At the right end of a walking toy's crankshaft, one piece must drive two leg links and the head. Distances run outward from the toy's centre plane, in mm: the 3 mm hexagon shaft ends at 17.9, a bush ends at 12.3, the head rocker's fork, 13.2 wide, lies from 12.4 to 14.9, and the links, each 2 thick with 4.8 mm eyes, start at 19 and 27 on a common centre 3.5 from the shaft's axis; the outer one's eye reaches in to 21.2, to keep the inner one in place. The fork needs the same throw, 47° clockwise from the links' centre as seen from outside. A held leg puts 22 N on the outer link and a held head about 8 N on the fork, at 77 rpm, and a clutch spring thrusts the bush outward against the piece with up to 13 N; the yearly need is 100,000.

The fork lies inboard of both links, so the hub itself becomes the eccentric: a 13 mm disc, offset 3.5 mm, from 12.3 to 15.1. A web follows to 18.8, and then one 4.6 mm pin for both links. The outer link's long eye spaces them, and a screw in the pin's end keeps them on.

The outer link sets the pin's size. At 28 mm it stands 9.2 mm from the pin's root, so 22 N gives 202 N mm, and with the screw's hole taken off the stress is about 21 MPa. Acetal carries that and slides well in the links and the fork. Moulding makes disc, web and pin together, so their angle can't be set wrongly.

The hexagon bore is 0.08 mm under size for a press fit, has a lead-in, and ends at a floor that sets the depth. To hold the bush's 13 N it needs 1.3 MPa on its 50 mm² of flats, at a friction of 0.2; reckoned as a round bore in a 6 mm hub it starts at about 35 MPa, which leaves ample room for creep. A 2.8 mm hollow thins the lump where disc and web overlap, against sink.

CAD program (CadQuery, mm):

```python
"""Right crank. Its hub is the eccentric that works the head."""

import math
import cadquery as cq

DRAFT, BOSS_DRAFT = 0.6, 0.9  # degrees, on ribs and in bores, and round bosses
NECK_AT, NECK_RISE = (0, -21.5, 91.5), 20
FRONT_POCKET = 35
LITTLE_PILOT = 1.75
PLAY = 0.2  # running clearance between mouldings
NECK_LEVER_AT = 17
CRANK_AT = (27, 70)
SHAFT_AF = 3
SHAFT_GRIP = 0.08
SHAFT_MOUTH_D = 3.9
THROW, CRANK_ANGLE, CRANK_HUB, CRANK_X, CRANK_FLOOR = 3.5, 102, 12.3, (15.1, 18.8), 0.9  # z of a crank's hub, and of its web
LINK_T = 2
LINK_PIN_D = 4.6
LINK_EYE_D = 7.8
LEVER_T = 2.4
LEVER_BACK = 10.6
ECCENTRIC_D, ECCENTRIC_CORE = 13, ((4.6, -0.9), 2.8, 16.3)  # a hollow against sink: place, diameter and z of its bottom
ROCKER_ARM = 17


def tan(degrees):
    return math.tan(math.radians(degrees))


def polar(at, radius, degrees):
    return at[0] + radius * math.cos(math.radians(degrees)), at[1] + radius * math.sin(math.radians(degrees))


def bearing(a, b):
    return math.degrees(math.atan2(b[1] - a[1], b[0] - a[0]))


def post(at, d, tip, root, draft=BOSS_DRAFT):
    """A boss or a core pin: d across at its tip, and wider toward its root by the draft."""
    length = abs(root - tip)
    way = cq.Vector(0, 0, math.copysign(1, root - tip))
    return cq.Solid.makeCone(d / 2, d / 2 + tan(draft) * length, length, cq.Vector(*at, tip), way)


ROCKER_AT = polar(NECK_AT[1:], NECK_LEVER_AT + ROCKER_ARM, -NECK_RISE)
SHAFT_END = CRANK_X[1] - CRANK_FLOOR
LINK_X = FRONT_POCKET - LEVER_BACK + LEVER_T + PLAY  # the inner face of a leg's link
PIN_END = LINK_T + 2 * PLAY  # the outer link's thickness, with play on both sides
ECCENTRIC_WAY = bearing(ROCKER_AT, CRANK_AT)  # as drawn the eccentric points away from the rocker's pivot, and the head is level


def shaft_bore():
    """A bore for the crankshaft, with a lead-in at its start."""
    bore = (
        cq.Workplane("XY", origin=(0, 0, CRANK_HUB))
        .polygon(6, 2 * (SHAFT_AF - SHAFT_GRIP) / math.sqrt(3))
        .extrude(SHAFT_END - CRANK_HUB)
    )
    return bore.union(cq.Solid.makeCone(SHAFT_MOUTH_D / 2, SHAFT_MOUTH_D / 2 - 1, 1, cq.Vector(0, 0, CRANK_HUB)))


def crank_on(hub_at, hub_d):
    """One pin carries the rear link and, outside it, the front link. Both cranks are pressed to the bottom of their bores at once, in a jig that holds their pins opposed."""
    (inner, outer), end = CRANK_X, LINK_X - PLAY + PIN_END
    web = (
        cq.Workplane("XY", origin=(THROW / 2, 0, inner))
        .slot2D(THROW + LINK_EYE_D, LINK_EYE_D)
        .extrude(outer - inner, taper=1)
    )
    hub = cq.Workplane("XY", origin=(*hub_at, CRANK_HUB)).circle(hub_d / 2).extrude(inner - CRANK_HUB)
    return (
        web.union(hub)
        .union(post((THROW, 0), LINK_PIN_D, outer, end, -DRAFT))
        .cut(shaft_bore())
        .cut(post((THROW, 0), LITTLE_PILOT, end, outer, -DRAFT))
    )


at, d, bottom = ECCENTRIC_CORE
crank = crank_on(polar((0, 0), THROW, CRANK_ANGLE + 180 - ECCENTRIC_WAY), ECCENTRIC_D)

result = crank.cut(post(at, d, bottom, CRANK_HUB))
```
